- Job: close the opening at the rear of a welding robot's base and carry every connection from outside.
- Datum: centre of the opening, seen from outside. The opening is 220 x 84 mm in a flat face of 280 x 126 mm.
- The base has M5 threads at x = -121, 0 and 121, y = ±50. Foam 1 mm thick when fitted lies between.
- Multipole socket: flange 43 x 113 mm and 4 mm thick, body behind it 34 x 80 mm, M4 x 8 screws on 32 x 103 mm.
- Three bulkhead fittings, M14 x 1, with 17 mm nuts.
- Battery board behind the plate: 104 x 72 mm, on M3 clinch standoffs at 94 x 62 mm that need 4.2 mm holes.
- One M5 earth screw.
- Load: plugs pushed and pulled by hand. Dust and spatter, IP54.
- 3,000 a year.

The plate must seal on foam, stay flat under plug forces and hold clinched standoffs. I choose 5 mm S235, laser-cut and zinc plated. It gives the socket's M4 screws 4 mm of engagement, so no loose nuts are needed behind.

At 262 x 116 mm it stays on the base's face and overlaps the opening by 21 mm at the sides and 16 mm above and below. The six screws lie in that border.

The socket goes at x = -78. Its 36 x 82 mm cut-out then lies wholly inside the opening, which is only 2 mm higher. The fittings stand in a column at x = -40, 24 mm apart, which leaves 7 mm between the flats of neighbouring nuts. The board takes the free right half, centred at x = 50. The earth thread sits at (-16, -32), between fittings and board.

Socket and earth threads are tapped after cutting; the edges are tumbled for the hands that service the battery.

The part in FreeCAD (millimetres):

```python
"""Connector plate."""

import FreeCAD as App
import Part
from FreeCAD import Vector

CLEARANCE = {3: 3.4, 4: 4.5, 5: 5.5, 6: 6.6, 8: 9, 10: 11, 16: 18}
PANEL_W = 262
PANEL_H = 116
PANEL_T = 5
SOCKET_Y, SOCKET_HOLES, SOCKET_CUT = -78, (32, 103), (36, 82)  # heavy-duty bulkhead housing, size 16B
BOARD_Y = 50
BOARD_HOLES = (94, 62)
PANEL_EARTH = (-16, -32)
PORT_HOLE = 14.3


def grid_of(x, y, w, h):
    return [(x + i * w / 2, y + j * h / 2) for i, j in ((-1, -1), (1, -1), (1, 1), (-1, 1))]


def rounded_block(x, y, w, h, r, z, height):
    """A block centred on (x, y) that stands on z, with its upright edges rounded."""
    block = Part.makeBox(w, h, height, Vector(x - w / 2, y - h / 2, z))
    upright = [e for e in block.Edges if e.BoundBox.ZLength > height / 2]
    return block.makeFillet(r, upright)


def drilled(spots, d):
    """Cylinders that pass right through the panel."""
    return [Part.makeCylinder(d / 2, PANEL_T + 2, Vector(x, y, -1)) for x, y in spots]


PANEL_SPOTS = [(y, z) for y in (-121, 0, 121) for z in (-50, 50)]
PANEL_PORTS = [(-40, y) for y in (-24, 0, 24)]
PANEL_CUTS = [(grid_of(SOCKET_Y, 0, *SOCKET_HOLES), 4),  # socket threads
              ([PANEL_EARTH], 5),  # earth thread
              (grid_of(BOARD_Y, 0, *BOARD_HOLES), 4.2)]  # standoff holes


def panel_blank():
    plate = rounded_block(0, 0, PANEL_W, PANEL_H, 5, 0, PANEL_T)
    openings = drilled(PANEL_SPOTS, CLEARANCE[5]) + drilled(PANEL_PORTS, PORT_HOLE)
    openings.append(rounded_block(SOCKET_Y, 0, *SOCKET_CUT, 2, -1, PANEL_T + 2))
    return plate.cut(openings)


blank = panel_blank()
cuts = [hole for spots, d in PANEL_CUTS for hole in drilled(spots, d)]

result = blank.cut(cuts)
Part.show(result)
```
